- Centre of a five-legged rolling stand: it joins the legs and holds a removable column upright.
- Datum: its underside, on the vertical axis.
- Five leg stubs, rectangular tube 20 wide and 35 high, meet it every 72°. Their flat ends lie 32 mm from the axis, between 14 and 49 mm up.
- The column's foot is a 31.9 mm round shank, 92 mm long, under a 56 mm flange that rests 114 mm up.
- A hand knob with an M10 x 40 stud and an 18 mm collar draws the foot down from below.
- The column must always face the same way: a 5 mm dowel, 23 mm from the axis, 18° anticlockwise from a leg seen from above.
- Loads: 45 N·m of bending from the column; up to 150 N at a castor 341 mm out.
- Indoors, wiped with disinfectant. 300 a year.

The legs are welded on and the column must stand square, so I turn the hub from S235 bar: it welds readily, and bore and top face come out true to each other. Both get their last cut after the legs are welded on, since the heat can distort the bore and the shank has only 0.1 mm of play.

The body is 64 mm across where the stubs meet it, from 10 to 58 mm up. That leaves 3 mm below, clear of the 1 mm chamfer, and 9 mm above each stub for the weld. A castor load of 150 N acts 309 mm from this face, so each joint sees 46 N·m; the wall behind it is 16 mm thick.

Above the legs the outside tapers to 58 mm, which still carries the 56 mm flange. The bore is 32 mm and 94 mm deep, 2 mm more than the shank, so the flange seats before the shank touches bottom. Over 92 mm, the column's 45 N·m becomes only about 490 N at each end.

A 20 mm floor with an 11 mm hole takes the knob's pull on a 36 mm boss. The dowel hole is 10 mm deep and is reamed in a jig.

CAD program (build123d, mm):

```python
"""Hub. z = 0 is the floor under the castors, so the underside lies at z = 88; one leg points to -y."""

import math
from build123d import *

THREADS = {2: (0.4, 1.6, 2.4), 3: (0.5, 2.5, 3.4), 4: (0.7, 3.3, 4.5), 5: (0.8, 4.2, 5.5), 6: (1, 5, 6.6), 8: (1.25, 6.8, 9), 10: (1.5, 8.5, 11)}
HUB_D, HUB_TOP_D, HUB_BOSS_D = 64, 58, 36
HUB_BOSS_Z, HUB_Z, HUB_WAIST_Z, HUB_TOP = 88, 98, 146, 202
HUB_BORE, HUB_FLOOR, HUB_DOWEL_D, HUB_DOWEL_AT = 32, 108, 5, 23
STAND_TURN = 36
DOWN = (Align.CENTER, Align.CENTER, Align.MAX)


def polar(radius, angle, z=0):
    return Vector(radius * math.cos(math.radians(angle)), radius * math.sin(math.radians(angle)), z)


def drilled(d, depth):
    Cylinder(d / 2, depth, align=DOWN, mode=Mode.SUBTRACT)


def profile(*corners):
    """Half section of a turned piece: (radius, z), or (radius, z, chamfer)."""
    spots, points = [Vector(*c[:2]) for c in corners], []
    for k, corner in enumerate(corners):
        beside = spots[k - 1], spots[(k + 1) % len(spots)]
        points += [spots[k] + (b - spots[k]).normalized() * corner[2] for b in beside] if len(corner) > 2 else [spots[k]]
    return Plane.XZ * Face(Wire.make_polygon(points))


with BuildPart() as hub:
    revolve(profile((THREADS[10][2] / 2, HUB_BOSS_Z), (HUB_BOSS_D / 2, HUB_BOSS_Z, 1), (HUB_BOSS_D / 2, HUB_Z), (HUB_D / 2, HUB_Z, 1), (HUB_D / 2, HUB_WAIST_Z),
                    (HUB_TOP_D / 2, HUB_TOP, 0.5), (HUB_BORE / 2, HUB_TOP, 1), (HUB_BORE / 2, HUB_FLOOR), (THREADS[10][2] / 2, HUB_FLOOR)))
    with Locations(polar(HUB_DOWEL_AT, STAND_TURN + 180, HUB_TOP)):
        drilled(HUB_DOWEL_D, 10)

result = hub.part
```
